- Clamps one copper wire, 0.75 to 2.5 mm², in a push-in terminal for 250 V, 6 A. The wire is pushed in rearward and must not pull out.
- It works inside a brass clamp whose upper bar carries the current. Datum: the point on the bar's underside where the wire is to be pinched.
- The clamp's heel faces the bar 10.28 below it, from the datum to 3.4 behind, where the clamp's back wall stands.
- The plastic room is 4.85 wide and extends 9 in front of the datum.
- To release the wire, a screwdriver from the front pushes the spring down, until it meets a fixed rib of 0.6 radius, centred 0.5 in front of the datum and 4.15 below. The rib's other end, of 1.55 radius, is centred 6.76 in front and 8.28 below, and carries the spring.
- Indoors, for the life of the switchboard, without retightening.
- 12,000 a year.

The clamp's bar carries the current, so the spring can be chosen for force alone. Stainless spring strip keeps its force for years and needs no plating. At 12,000 a year, blanking and forming it in a die is worthwhile.

The strip is 0.4 mm thick and 4.6 wide, which leaves 0.25 mm in the room. One leg lies on the clamp's heel, then the strip turns through a loop and returns as a tongue 10.5 mm long. Bar and heel thus take the spring's thrust between them, and no plastic has to hold it.

The tongue rises rearward at 40°. A wire pushed in slides along it; a wire pulled back drags its edge tighter against the bar.

The loop sits round the rib's thick end. Its inner radius is 1.6 mm, four times the thickness, so the bend shares the movement instead of creasing. The spring is formed 3° wider than it sits, so it already presses on the bar when empty. I estimate 9 N on the thinnest wire and 13 N on the thickest, still to be tested.

The model, in CadQuery:

```python
"""Terminal spring. As it sits between the clamp's bar and heel; free, it stands 3 degrees wider."""

import math
import cadquery as cq


def polar(radius, degrees, centre=(0, 0)):
    way = math.radians(degrees)
    return (centre[0] + radius * math.cos(way), centre[1] + radius * math.sin(way))


CLAMP_BACK = 3.4
CLAMP_W = 4.6
LEAF_T = 0.4
LEAF_R = 1.6
LEAF_TONGUE = 10.5
LEAF_LEAN = 40
LEAF_LOOP = polar(LEAF_R + LEAF_T, LEAF_LEAN - 90, polar(LEAF_TONGUE, 180 + LEAF_LEAN))
WAY_FLOOR = 2.1

outer = LEAF_R + LEAF_T
crown = 180 + LEAF_LEAN / 2

leaf = (
    cq.Workplane("YZ")
    .workplane(offset=WAY_FLOOR - CLAMP_W)
    .moveTo(0, 0)
    .lineTo(*polar(LEAF_TONGUE, 180 + LEAF_LEAN))
    .threePointArc(polar(outer, crown, LEAF_LOOP), polar(outer, 270, LEAF_LOOP))
    .lineTo(CLAMP_BACK - 1, LEAF_LOOP[1] - outer)
    .lineTo(CLAMP_BACK - 1, LEAF_LOOP[1] - LEAF_R)
    .lineTo(*polar(LEAF_R, 270, LEAF_LOOP))
    .threePointArc(polar(LEAF_R, crown, LEAF_LOOP), polar(LEAF_R, 90 + LEAF_LEAN, LEAF_LOOP))
    .lineTo(*polar(LEAF_T, LEAF_LEAN - 90))
    .close()
    .extrude(CLAMP_W)
)

result = leaf
```
